On a drone's roof a small sensor head turns 180 degrees either way at up to 400 degrees/s, and this part is its fixed base and bearing. With the head's underside as zero height, the head's plastic neck runs 12.8 mm down, 8 mm across at its end and 8.3 mm at the top; a gear 11 mm across and 3 mm thick is fixed under its lower end. The roof's flat top is at -8.5 mm, 29.6 mm across and 1.2 mm thick, with a central hole of 11.4 mm and two of 3.4 mm, 9 mm either side. Under it a bracket carries the driving gear's servo and has sockets 3.3 mm wide and 0.7 mm deep in line with the small holes, for 1.4 mm screws from below; the gears mesh at 15 mm centres and push the neck sideways with up to 7 N. Outdoors, dry; 50,000 a year.

The base must hold the head upright and keep two small gears at the right distance. I mould it in ABS as a hollow skirt, 27.2 mm across on the roof and 16 mm under the head, with the bearing tube in the same piece.

The tube runs down through the roof to -12.6 mm, close to the gear, so the gear's side push acts near its end. The bore is 0.2 mm larger than the neck and tapers with it. Over 12.6 mm that play allows about 1 degree of tilt. The gear hangs 0.2 mm below the tube and keeps the head from lifting out. Seven newtons on 8 x 12.6 mm averages only 0.07 MPa, with a few times that at the lower end, so a greased plain bearing should do; wear is to be tested.

Two 3.2 mm bosses pass through the roof into the bracket's sockets. They set the gear centres directly, whatever the roof's holes do. The screws from below run up into them and clamp base, roof and bracket together.

CAD program (CadQuery, mm):

```python
"""Turret base."""

import math
import cadquery as cq

WALL = 1.2
BOSS_DRAFT = 0.8
DEEP_DRAFT = 0.6
SMALL = dict(pilot=1.1, boss=3.2)
LEAD_IN = 0.3
BASE_PROFILE = [(13.6, -8.5), (13.4, -6), (9.8, -2.2), (8, 0)]
NECK_D = 8
NECK_END = -12.8
TURRET_SCREWS, TURRET_SOCKET = [(9, 0), (-9, 0)], 0.7


def tan(degrees):
    return math.tan(math.radians(degrees))


def peg(at, z0, z1, d, draft):
    """A round peg or core pin, d across at z1; it widens toward its root z0."""
    height = abs(z1 - z0)
    way = cq.Vector(0, 0, math.copysign(1, z1 - z0))
    return cq.Solid.makeCone(d / 2 + height * tan(draft), d / 2, height, cq.Vector(*at, z0), way)


BASE_Z = BASE_PROFILE[0][1]


def turret_base_skin(wall=0.0):
    profile = [(r - wall * (1 if z < -5 else 0.5), z - wall * (z > -5) - 0.4 * wall * (z == -6)) for r, z in BASE_PROFILE]
    return (
        cq.Workplane("XZ")
        .polyline([(0, BASE_Z), *profile, (0, -wall)])
        .close()
        .revolve(360, (0, 0), (0, 1))
    )


base = turret_base_skin().cut(turret_base_skin(WALL))
base = base.union(peg((0, 0), -1, NECK_END + 0.2, NECK_D + 2.5, DEEP_DRAFT))  # journal

for at in TURRET_SCREWS:
    boss = cq.Workplane(obj=peg(at, 0, BASE_Z, SMALL["boss"], BOSS_DRAFT))
    base = base.union(boss.intersect(turret_base_skin(WALL / 2)))

# through the roof into the servo's bracket, which sets the gears' centres
end = BASE_Z - WALL - TURRET_SOCKET + 0.1
base = base.union(
    cq.Workplane("XY", origin=(0, 0, end))
    .pushPoints(TURRET_SCREWS)
    .circle(SMALL["boss"] / 2)
    .extrude(BASE_Z - end)
)

# the journal's bore and its lead-in
base = base.cut(peg((0, 0), 0, NECK_END + 0.2, NECK_D + 0.2, DEEP_DRAFT))
base = base.cut(peg((0, 0), 0, -LEAD_IN, NECK_D + 0.4, 45))

# tapered cored holes for thread-forming screws
depth = 4.8
pilot_d = SMALL["pilot"] + (5 - 2 * depth) * tan(BOSS_DRAFT)
for at in TURRET_SCREWS:
    base = base.cut(peg(at, end, end + depth, pilot_d, BOSS_DRAFT))

result = base
```
